One post under the rover's equipment deck ends short of it. Bridge the gap and give the deck a fixing that survives being undone for every service.

The post is upright 16 mm square aluminium tube with a 1.5 mm wall. From its top end as datum, the deck's underside is 12 mm up, and an M4 screw passes through the deck on the post's axis, reaching 8 mm below the deck. The tube has a level 4.5 mm cross hole 10 mm down. A clamp for the battery slides on the same post, and its top comes up to 26.8 mm below the datum; stay clear of it.

The payload sits nearly above this post, so count on 70 N downwards over bumps. It lives outdoors, shaded by the deck. Quantity: one a year.

This is a short sleeve with a solid top. It reaches 19 mm down the post, which covers the cross hole and still leaves 7.8 mm above the battery clamp at its highest. The total height is 31 mm.

The section is 28 mm square with rounded corners, round a 16.4 mm socket that ends level with the tube's top. The deck's load therefore goes straight from plastic to tube end, over the tube's 87 mm²: 70 / 87 = 0.8 MPa. The level M4 bolt, with its nut captive in the wall, only keeps the cap from lifting.

For the deck's screw I leave a 5.6 mm hole, 9.6 mm deep, for a heat-set M4 insert. About 2.4 mm of plastic remains between it and the tube's socket. I print it in ASA on its top face, so the socket opens upward and the deck's seat is flat.

CAD program (CadQuery, mm):

```python
"""Post cap, the way up it stands on the post.

The origin is on the post's axis at the cap's lower end, 19 mm below the post's top end; z points up.
CAP_Z, CAP_BOLT_Z, FRONT_POST_TOP_Z and DECK_Z are heights above the ground.
"""

import math

import cadquery as cq

TUBE = 16
SOCKET = TUBE + 0.4  # slides on the tube
JOINT, JOINT_ROUND = 28, 7  # section of a joint
LEAD_IN = 0.6
M4_HOLE = 4.5
NUT_POCKET, NUT_SINK = 7.3, 2.4  # captive M4 locknut
INSERT = {3: (4, 6), 4: (5.6, 8.1), 6: (8, 6.8)}  # heat-set inserts: hole and length
CAP_Z, CAP_BOLT_Z, FRONT_POST_TOP_Z = 359, 368, 378
DECK_Z = 390


def sleeve(length, size=JOINT, radius=JOINT_ROUND):
    """The rounded body round a tube."""
    return cq.Workplane("XY").box(size, size, length, centered=(True, True, False)).edges("|Z").fillet(radius)


def socket(depth, size=SOCKET):
    """The square room for a tube, with its lead-in."""
    room = cq.Workplane("XY").rect(size, size).extrude(depth)
    lead_in = (
        cq.Workplane("XY")
        .rect(size + 2 * LEAD_IN, size + 2 * LEAD_IN)
        .workplane(offset=LEAD_IN)
        .rect(size, size)
        .loft(ruled=True)
    )
    return room.union(lead_in)


def bolt_hole(z, width=JOINT):
    """M4 clearance hole, with the pocket for its nut."""
    hole = cq.Workplane("XZ", origin=(0, 0, z)).circle(M4_HOLE / 2).extrude(width / 2, both=True)
    pocket = (
        cq.Workplane("XZ", origin=(0, width / 2, z))
        .polygon(6, NUT_POCKET / math.cos(math.pi / 6))
        .extrude(NUT_SINK)
    )
    return hole.union(pocket)


def insert_hole(z, d):
    hole, length = INSERT[d]
    return cq.Workplane("XY", origin=(0, 0, z)).circle(hole / 2).extrude(-(length + 1.5))


height = DECK_Z - CAP_Z
cap = (
    sleeve(height)
    .cut(socket(FRONT_POST_TOP_Z - CAP_Z))
    .cut(bolt_hole(CAP_BOLT_Z - CAP_Z))
    .cut(insert_hole(height, 4))
)

result = cap
```
